The operator loads wafers through a round opening on top of a vacuum lock. You are designing its door. The datum is the opening's axis and the top of its flange.

- Flange: 203 mm across, with a rubber ring in it on a 165 mm circle, which stands 1.2 mm proud until it is squeezed. The door only offers it a flat face.
- Hinge: an 8 mm pin, 118 mm behind the axis and 11 mm up, between cheeks 30.4 mm apart. The floor between them lies 2 mm below the datum. The door opens 105 degrees, onto a second 8 mm pin 134.6 mm behind the axis and 14.8 mm up.
- Latch: a swinging bolt, 20 mm square, 111.5 mm in front of the axis. Its 46 mm knob comes down on the door at 22 mm up, and must bear on both sides of the bolt.
- A proximity switch looks up at the door 109 mm behind the axis, from 0.4 mm below the datum. It sees metal up to 1.5 mm away, and the lock's turbo pump does not start without it.

Air presses on the door at 1 bar. The rubber ring, not the hinge, must decide how it lies. Lifting it at the latch should take at most 15 N. Ten a year.

The lifting force chooses the metal. In aluminium 6061-T6 the door weighs about 2 kg. Its weight acts 118 mm from the hinge and the hand about 230 mm, so it lifts with 10 N. Stainless steel would need nearly 30 N.

The door is milled from one 22 mm plate, lugs included. The knob's height sets that thickness, and it leaves 7 mm of metal above the hinge hole and 5.7 mm below it. Against air it is ample: 1 bar over the 165 mm circle is 2.1 kN, and the plate sees about 2 MPa.

- The disc is 202 mm across, with a plain flat underside for the rubber ring.
- The rear lug is 30 mm wide, and its end is rounded to 10 mm to turn clear of the floor and the second pin. Its underside also covers the switch.
- The lug's hole is an upright slot, 8.2 mm wide and 9.4 mm high, so the door can rise the 1.2 mm that the rubber stands proud. A round 8.2 mm hole would let it rise only 0.1 mm: the hinge would pinch the back of the ring first, and the latch end would stand up to 7 mm high. The slot's extra 1.2 mm lies toward the underside. On the unsqueezed rubber the door lies 1.6 mm from the switch, just out of its reach. The switch sees the door only after the roughing pump has drawn it down, so the turbo pump must start after that.
- The front lug is 46 mm wide, with a 24 mm slot open to the front. The bolt swings into it, and the knob bears on an 11 mm prong at each side.

CAD program (OpenSCAD, mm):

```openscad
// Hatch.

$fn = 96;

FLANGE_OD = 203;
HATCH_T = 22;
HINGE_Y = 118;
HINGE_W = 30;
PIN_D = 8;
SEAL_RISE = 1.2;  // the rubber ring stands so proud until it is squeezed
LATCH_Y = -111.5;
LATCH_W = 20;

LUG_ROUND = 10;
LUG_FILLET = 5.5;
LATCH_LUG_W = 46;
LATCH_LUG_TIP = 12;
LATCH_SLOT = LATCH_W + 4;

eps = 0.01;

module rounded(r) {
    offset(r = r) offset(delta = -r) children();
}

// The knob bears on a fork on both sides of the swing bolt, which cannot swing out until the knob is backed off.
module hatch_plan() {
    latch_end = LATCH_Y - LATCH_LUG_TIP;
    difference() {
        offset(r = -LUG_FILLET) offset(delta = LUG_FILLET) {
            circle(d = FLANGE_OD - 1, $fn = 360);
            translate([-HINGE_W / 2, 0])
                square([HINGE_W, HINGE_Y + HATCH_T / 2]);
            rounded(LUG_FILLET)
                translate([-LATCH_LUG_W / 2, latch_end])
                    square([LATCH_LUG_W, -latch_end]);
        }
        translate([0, LATCH_Y - LATCH_SLOT / 2])
            rounded(LUG_FILLET)
                square([LATCH_SLOT, 2 * LATCH_SLOT], center = true);
    }
}

// Side view, y to the right and z up: the rounded hinge end and its pin slot.
module hatch_side() {
    difference() {
        rounded(LUG_ROUND)
            translate([-FLANGE_OD, 0])
                square([FLANGE_OD + HINGE_Y + HATCH_T / 2, HATCH_T]);
        hull()  // 0.1 of play all round, and longer toward the underside: the hatch floats on its seal
            for (rise = [0, SEAL_RISE])
                translate([HINGE_Y, HATCH_T / 2 - rise])
                    circle(d = PIN_D + 0.2);
    }
}

module hatch() {
    intersection() {
        translate([0, 0, -eps])
            linear_extrude(HATCH_T + 2 * eps)
                hatch_plan();
        rotate([90, 0, 90])
            linear_extrude(FLANGE_OD, center = true)
                hatch_side();
    }
}

hatch();
```
